Four of these hold a small sensor frame above the lid of a pipe crawler, which makes 200 a year. The lid is 3 mm thick with a 0.8 mm washer on each face, the frame is 1 mm thick, and both have 3.4 mm holes in line with each post. Taking the lid's top as zero, a cable gland between the posts rises to 4 mm, and its leads need 10 mm above that to turn sideways under the frame. If the crawler tips over, one post may take its whole 31 N sideways at the top, and the posts stand in the open, where they get wet.

The leads set the height: 4 mm of gland and 10 mm to turn ask for 14 mm. A 13.7 mm post on its 0.8 mm washer puts the frame at 14.5 mm.

I chose 5 mm stainless steel 303 bar, left bare. The post gets wet, and aluminium would corrode where it touches the stainless frame. The bar is tapped M3 right through, so one tap run serves both ends. A 10 mm screw from below enters 5.4 mm, and a 6 mm one from above enters 5 mm, so they don't meet.

The thread leaves a wall of 1 mm. With 31 N sideways at the top, the foot sees 31 x 13.7 / 10.7 = 40 MPa, far below the 190 MPa that even soft 303 takes before it yields.

Both ends are square, with edges broken by 0.3 mm, and seat flat on washer and frame.

CAD program (CadQuery, mm):

```python
"""Top post. z = 0 is its foot, which stands on the washer, 0.8 above the lid's top."""

import cadquery as cq

EDGE = 0.3
POST_D, POST_L = 5, 13.7  # stainless steel 303 bar, as the frame is stainless too

post = (
    cq.Workplane("XY")
    .circle(POST_D / 2)
    .extrude(POST_L)
    .edges("%CIRCLE")
    .chamfer(EDGE)
    .faces(">Z")
    .workplane(origin=(0, 0, POST_L))
    .hole(3)
)

result = post
```
